- One sheet of the stator core in a small brushless motor. Each motor stacks sheets to about 6 mm; the product has four motors, and 136,000 sheets are needed a year.
- Datum: the motor's axis.
- Inside: an aluminium tube 10.96 mm in diameter, with a flat 5.18 mm from the axis that must line up every sheet and take 0.125 N m.
- Outside: 14 magnets turn round it, with their inner faces at radius 11.2.
- Twelve coils are wound in place, over 0.15 mm of insulation on the iron.
- Speed up to 26,000 rpm, so the field alternates at 3 kHz.

At 3 kHz thick iron would heat itself with eddy currents, so I take thin electrical steel, 0.35 mm, and 17 sheets make 5.95 mm. The yearly number easily pays for a progressive die.

The sheet is 22 mm across, which leaves a 0.2 mm air gap to the magnets. Twelve teeth, 1.8 mm wide, stand on a yoke 1.3 mm thick. Wider teeth would carry more flux but take room from the copper. Each tooth ends in a shoe that spreads under the magnets and keeps the coil in. The mouths between shoes are 1.2 mm, and with insulation on both sides 0.9 mm is left for the wire to pass.

The 11 mm bore has a flat 5.2 mm from the axis. It clears the tube's flat by 0.02 mm, so the sheets can only go on with their teeth in line. The slots' inner corners are rounded to 0.3 mm, which spares the die and the insulation.

CAD program (CadQuery, mm):

```python
"""Lamination."""

import math
import cadquery as cq

STATOR_D = 22
STATOR_BORE = 11
LAMINATION_T = 0.35
SLOTS, YOKE_D, TOOTH_W, SHOE_D, SLOT_MOUTH = 12, 13.6, 1.8, 20.4, 1.2
KEY_FLAT = 5.2  # from the axis: a flat in the bore lines up the sheets' teeth, and so sets on which side of the motor the coils' leads come out


def turned(x, y, degrees):
    a = math.radians(degrees)
    return x * math.cos(a) - y * math.sin(a), x * math.sin(a) + y * math.cos(a)


def stator_slot():
    """The room between two teeth, open to the rim."""
    half = 180 / SLOTS
    yoke_r, shoe_r, flank = YOKE_D / 2, SHOE_D / 2, TOOTH_W / 2
    x0, y0 = turned(math.sqrt(yoke_r**2 - flank**2), flank, -half)
    x1, y1 = turned(math.sqrt(shoe_r**2 - flank**2), flank, -half)
    room = (
        cq.Workplane("XY")
        .moveTo(x0, y0)
        .lineTo(x1, y1)
        .threePointArc((shoe_r, 0), (x1, -y1))
        .lineTo(x0, -y0)
        .threePointArc((yoke_r, 0), (x0, y0))
        .close()
        .extrude(LAMINATION_T)
        .edges("|Z")
        .fillet(0.3)
    )
    mouth = (
        cq.Workplane("XY")
        .center(STATOR_D / 2 - 0.4, 0)
        .rect(2, SLOT_MOUTH)
        .extrude(LAMINATION_T)
    )
    return room.union(mouth)


key = (
    cq.Workplane("XY")
    .box(1, 4, LAMINATION_T, centered=(False, True, False))
    .translate((-KEY_FLAT - 1, 0, 0))
)
result = (
    cq.Workplane("XY")
    .circle(STATOR_D / 2)
    .circle(STATOR_BORE / 2)
    .extrude(LAMINATION_T)
    .union(key)
)

slot = stator_slot()
for i in range(SLOTS):
    result = result.cut(slot.rotate((0, 0, 0), (0, 0, 1), (2 * i + 1) * 180 / SLOTS))
```
